A signal lead leaves a motor's encoder cap through a hole in its side, and this part seals and holds it there. The outer face of the cap's round boss is the datum.
- Boss: 33 mm across. The hole is 14.2 mm wide at the face and narrows slightly inward.
- The wall is 4.2 mm thick at the hole's middle. Its inner face leans 5° to the outer one.
- Lead: 6 mm, round, leaving square to the face and then bending away.
- Inside, loose wires need the room beyond 7 mm from the datum.
- Outside: dust, splashes and oily hands; the motor moves with a robot arm.
- It is fitted by hand, without tools or glue.

Make it for 4,000 motors a year.

Sealing on a cast hole and a soft lead, with no tools or glue, points to one piece of rubber that buttons in. NBR stands oil, and it is pressed in a shut mould with two jaws round the neck.

The neck is 14.6 mm, so the 14.2 mm hole squeezes it. The 5.4 mm bore grips the 6 mm lead. Inside, a 17 mm lip ends 7 mm from the boss face, and its front follows the leaning wall, so it bears all round if the gland is turned to match. Outside, a 2 mm flange covers the 33 mm boss.

Three lobes, 7.5 wide and 4.5 high, give oily fingers a hold. A nose, 11 mm high and tapering from 14 to 11, carries the lead past the face, so it does not bend over the edge of the hole.

The three lobes alone don't show the right turn, since they are alike in shape. A third of a turn off, the lip's front misses the wall by up to 1.3 mm (2 x sin 60° x 8.5 x tan 5°). So the lobe on +x, over the lip's thin side, has a raised dot on its top, 2 mm across and 0.5 high, which fingers can feel. It is fitted with the dot pointing away from the cap's flange, where the wall is thickest.

The part in build123d (millimetres):

```python
"""Encoder gland. A rubber bush with three finger lobes, buttoned into the cap; z = 0 is the cap's boss."""

from functools import cache
from math import acos, atan2, cos, degrees, radians, sin
from build123d import *

CAP_D = 106
CAP_END_D = 92
CAP_H = 49
CAP_FLANGE_T = 3
CAP_FLAT_X, CAP_FLAT_W, CAP_CORNER_R = (53, 49), 42, 5  # the flat on the lead side, at the flange and at the end
CAP_WALL = 2
GLAND_H, GLAND_X, GLAND_D, GLAND_T = 28, 53, 33, 2
LOBE_W, LOBE_H = 7.5, 4.5
DOT_D, DOT_H, DOT_X = 2, 0.5, 12  # on one lobe, to show the turn
GLAND_NOSE_D, GLAND_TIP_D, GLAND_NOSE_H = 14, 11, 11
GLAND_LIP_D = 17
GLAND_END_X = 46
GLAND_BORE, GLAND_NECK_D = 5.4, 14.6  # tight on the lead and in the cap
DOWN = (Align.CENTER, Align.CENTER, Align.MAX)


def polar(r, angle):
    return r * cos(radians(angle)), r * sin(radians(angle))


def outline(points, plane=Plane.XZ):
    """A closed section. A corner (u, v, "R", size) is rounded and (u, v, "C", size) is chamfered."""
    with BuildSketch() as section:
        with BuildLine():
            Polyline(*[p[:2] for p in points], close=True)
        make_face()
        for u, v, kind, size in (p for p in points if len(p) == 4):
            corner = section.vertices().sort_by_distance((u, v, 0))[0]
            fillet(corner, size) if kind == "R" else chamfer(corner, size)
    return plane * section.sketch


GLAND_SEAT = Plane((GLAND_X, 0, GLAND_H), x_dir=(0, 0, 1), z_dir=(1, 0, 0))


def cap_section(z, inset):
    """A circle that runs on tangents into the flat for the gland."""
    share = (z - CAP_FLANGE_T) / (CAP_H - CAP_FLANGE_T)
    r, corner_r = (CAP_D + share * (CAP_END_D - CAP_D)) / 2 - inset, CAP_CORNER_R - inset
    corner = Vector(CAP_FLAT_X[0] + share * (CAP_FLAT_X[1] - CAP_FLAT_X[0]) - CAP_CORNER_R, CAP_FLAT_W / 2 - CAP_CORNER_R)
    flank = degrees(atan2(corner.Y, corner.X) + acos((r - corner_r) / corner.length))
    upper = [*(corner + Vector(*polar(corner_r, a)) for a in (0, flank / 2, flank)), Vector(*polar(r, flank))]
    lower = [Vector(p.X, -p.Y) for p in upper]
    with BuildSketch() as section:
        with BuildLine():
            Line(lower[0], upper[0])
            for side in (upper, lower):
                ThreePointArc(*side[:3])
                Line(*side[2:])
            ThreePointArc(upper[3], (-r, 0), lower[3])
        make_face()
    return Pos(0, 0, z) * section.sketch


@cache
def cap_skin(inset, edge_r):
    """The cap's outside, or with an inset the room in it."""
    with BuildPart() as skin:
        loft([cap_section(z, inset) for z in (0, CAP_H - inset)], ruled=True)
        if edge_r:
            fillet(skin.faces().sort_by(Axis.Z)[-1].edges(), edge_r)
    return skin.part


with BuildPart() as lobe:
    with BuildSketch(Plane.XY.offset(1)):
        with Locations((GLAND_TIP_D / 2 - 1, 0)):
            Rectangle(GLAND_D, LOBE_W, align=(Align.MIN, Align.CENTER))
        Circle(GLAND_D / 2 - 0.1, mode=Mode.INTERSECT)
    extrude(amount=GLAND_T + LOBE_H - 1)
    fillet(lobe.edges().group_by(Axis.Z)[-1], 0.5)
with BuildPart() as gland:
    Cylinder(GLAND_LIP_D / 2, GLAND_X - GLAND_END_X, align=DOWN)  # the lip follows the inside of the cap
    add(GLAND_SEAT.to_local_coords(cap_skin(CAP_WALL, 0)), mode=Mode.INTERSECT)
    revolve(outline([(0, GLAND_END_X - GLAND_X), (GLAND_NECK_D / 2, GLAND_END_X - GLAND_X), (GLAND_NECK_D / 2, 0), (GLAND_D / 2, 0), (GLAND_D / 2, GLAND_T),
                     (GLAND_NOSE_D / 2, GLAND_T), (GLAND_NOSE_D / 2, GLAND_T + LOBE_H + 0.5), (GLAND_TIP_D / 2, GLAND_NOSE_H, "R", 1.5), (0, GLAND_NOSE_H)]), Axis.Z)
    with PolarLocations(0, 3):
        add(lobe.part)
    with Locations((DOT_X, 0, GLAND_T + LOBE_H)):
        Cylinder(DOT_D / 2, 2 * DOT_H)  # half sunk in the lobe over the lip's thin side; it points away from the cap's flange
    Cylinder(GLAND_BORE / 2, 2 * GLAND_NOSE_H, mode=Mode.SUBTRACT)

result = gland.part
```
